Datum: tank rim, centre; x lengthwise; mm.

- Covers a live gel tank; lifting it unplugs the current. Strongly coloured.
- Rests on four round seats, 17 diameter, 4.5 up, at (±92, ±42).
- Fixed thumb posts at (±92, 0): ovals 35 (along y) x 17, 11 high. Thumbs push on them to free the lid.
- Socket holders at (±92, +42): M12 x 1.5, spigot 5.8 long, 17 flange seated 10.5 up. They part from their pins after 12 of lift. Until then the skirt must cover the tank's lowest edge, 4 below the rim.
- Tank 208 x 114; tray lips 117 across, up to 4 high.
- Clear pane, 2 thick, cemented in: 107 across; ends concave, radius 67, centred at x = ±124.5; corners 13.
- Bench space 250 x 150.
- Push and pull up to 28 N; washing at 60 °C. 5,000 a year.

The skirt's depth comes from the switching. The sockets need 12 mm to part and the lowest edge is 4 mm below the rim, so the skirt must reach at least 16 mm down. It reaches 16.5 mm, which makes the lid 24 mm deep.

It is moulded in translucent purple acrylic, 3 mm thick, and the clear acrylic pane cements to it. The top is 220 x 125 mm; 1° of draft brings the skirt's edge to 221 x 126 mm. Inside, it clears the tray's lips by about 1 mm a side.

Oval holes leave about 0.8 mm round the posts, which guide the lid and stand 3.5 mm proud for the thumbs. Bosses 3 mm high bring the sockets to their height and give 6 mm for the thread, formed by unscrewing cores.

The pane lies in a rebate 1.5 mm deep with 0.3 mm of play, on a lap 4.5 mm wide for the cement.

The model, in CadQuery:

```python
"""Lid. Origin in the middle of the top face."""

import math
import cadquery as cq

WALL = 3
DRAFT = 1
POST_X, PIN_Y = 92, 42
POST_A = 8.5
POST_B = 17.5
SEAT_D = 17
LID_L, LID_W, LID_H, LID_R = 220, 125, 24, 2.5
LID_BOSS_H, POST_PLAY = 3, 0.7
PANE_WAIST = 115
PANE_W = 107
PANE_SWEEP = 67
PANE_R = 13
PANE_LAP, REBATE, PANE_PLAY = 4.5, 1.5, 0.3  # cemented on the lap
THREAD_D = 12


def lean(height, angle=DRAFT):
    return height * math.tan(math.radians(angle))


def rounded_rect(length, width, radius):
    return cq.Sketch().rect(length, width).vertices().fillet(radius)


def pane_outline(inset):
    sweep_x = PANE_WAIST / 2 + PANE_SWEEP
    return (
        cq.Sketch()
        .rect(PANE_WAIST + PANE_SWEEP, PANE_W - 2 * inset)
        .push([(-sweep_x, 0), (sweep_x, 0)])
        .circle(PANE_SWEEP + inset, mode="s")
        .reset()
        .vertices(">Y or <Y")
        .fillet(PANE_R - inset)
        .reset()
    )


flare = 2 * lean(LID_H)
base = cq.Workplane("XY", origin=(0, 0, -LID_H))
lid = (
    base.placeSketch(rounded_rect(LID_L + flare, LID_W + flare, LID_R))
    .extrude(LID_H, taper=DRAFT)
    .faces(">Z")
    .edges()
    .fillet(WALL / 2)
)
cavity = (
    base.placeSketch(
        rounded_rect(LID_L + flare - 2 * WALL, LID_W + flare - 2 * WALL, WALL / 2)
    )
    .extrude(LID_H - WALL, taper=DRAFT)
    .faces(">Z")
    .edges()
    .fillet(WALL / 4)
)
rebate = cq.Workplane("XY").placeSketch(pane_outline(-PANE_PLAY)).extrude(-REBATE)
window = cq.Workplane("XY").placeSketch(pane_outline(PANE_LAP)).extrude(-WALL)
post_holes = (
    cq.Workplane("XY")
    .pushPoints([(POST_X, 0), (-POST_X, 0)])
    .ellipse(POST_A + POST_PLAY, POST_B + POST_PLAY)
    .extrude(-WALL)
)
lid = lid.cut(cavity).cut(rebate).cut(window).cut(post_holes)

pins = [(POST_X, PIN_Y), (-POST_X, PIN_Y)]
bosses = (
    cq.Workplane("XY")
    .pushPoints(pins)
    .circle(SEAT_D / 2)
    .extrude(LID_BOSS_H, taper=DRAFT)
)
lid = (
    lid.union(bosses)
    .copyWorkplane(cq.Workplane("XY", origin=(0, 0, LID_BOSS_H)))
    .pushPoints(pins)
    .hole(THREAD_D)
)

result = lid
```
